- Joins a delivery robot's rear column to its two side frames, and carries the head.
- Datum: the bar's middle; x rearward, y across, z up.
- The column, a 20 x 40 mm tube (40 across), ends at z -15. Two cable bushes for 15 mm holes pass through into it at y ±9.
- The head's floor lies at z 15. Its M5 threads at x 0, y ±78 are screwed from below; the screw heads are 9.5 mm wide.
- Two stubs for the head's rear screws meet the rear face, x 10, at y ±78.
- Two ledges for the top tray's rear corners meet the front face, x -10, between y ±93 and ±127, at z -7 to -4.
- The faces of the frames' rivet nuts are at y ±159. On them lies a 2 mm lug at each side, with screw heads 2.2 mm high, facing the bar's end.
- Each lug is screwed to the rear face with M4 at y ±140, z 0.
- A guest's push of 200 N acts 100 mm above the head's floor.
- 300 bars a year.

The push acts 115 mm above the bar's middle and twists it with 200 x 115 = 23,000 N mm. A closed section takes that easily: in a 20 x 30 x 1.5 mm tube the shear stress is 23,000/(2 x 527 x 1.5), about 15 MPa. The tube also lets screws and cables through, so the bar is steel tube, sawn and drilled in a jig.

Its length follows from the frames. Between faces 318 mm apart, each end gives up 2 mm for the lug and 2.2 for the screw heads. At 309 mm, 0.3 mm is left at each end.

For the head's screws, the upper wall has 5.5 mm holes and the lower wall 11 mm ones, through which the screw and its key go in. The two 15 mm cable holes take much of the tube's width, so they lie inside the column's outline, where the bar is supported. Rivet nuts in 6 mm holes give the thin rear wall its M4 threads.

The model, in build123d:

```python
"""Cross bar. Along y, about its middle."""

from build123d import *

TUBE_H, TUBE_W, TUBE_WALL, TUBE_R = 30, 20, 1.5, 2
BAR_L = 309  # it leaves room for the lugs and their screws
LUG_Y = 140
CABLE_HOLE, CABLE_Y, HEAD_BOLT_Y, KEY_HOLE = 15, 9, 78, 11
CLEAR = {3: 3.4, 4: 4.5, 5: 5.5, 6: 6.6}
RIVET = {4: 6, 6: 9}
DOWN = (Align.CENTER, Align.CENTER, Align.MAX)
SIDES = (-1, 1)


def grid(centre, pitch):
    """The corners of a rectangle of holes, or the two ends of a row."""
    return sorted({(centre[0] + i * pitch[0] / 2, centre[1] + j * pitch[1] / 2) for i in SIDES for j in SIDES})


def circles(d, points, plane=Plane.XY):
    with BuildSketch(plane) as sketch:
        with Locations(*points):
            Circle(d / 2)
    return sketch.sketch


def tube(w, h, plane=Plane.XY):
    with BuildSketch(plane) as sketch:
        RectangleRounded(w, h, TUBE_R)
        RectangleRounded(w - 2 * TUBE_WALL, h - 2 * TUBE_WALL, TUBE_R - TUBE_WALL, mode=Mode.SUBTRACT)
    return sketch.sketch


with BuildPart() as bar:
    extrude(tube(TUBE_W, TUBE_H, Plane.XZ), BAR_L / 2, both=True)
    with GridLocations(0, 2 * CABLE_Y, 1, 2):
        Hole(CABLE_HOLE / 2)
    with GridLocations(0, 2 * HEAD_BOLT_Y, 1, 2):
        Hole(CLEAR[5] / 2)
        Cylinder(KEY_HOLE / 2, TUBE_H, align=DOWN, mode=Mode.SUBTRACT)  # the head's screws go in through the lower wall
    extrude(circles(RIVET[4], grid((0, 0), (2 * LUG_Y, 0)), Plane.YZ.offset(TUBE_W / 2)), -TUBE_WALL, mode=Mode.SUBTRACT)

result = bar.part
```
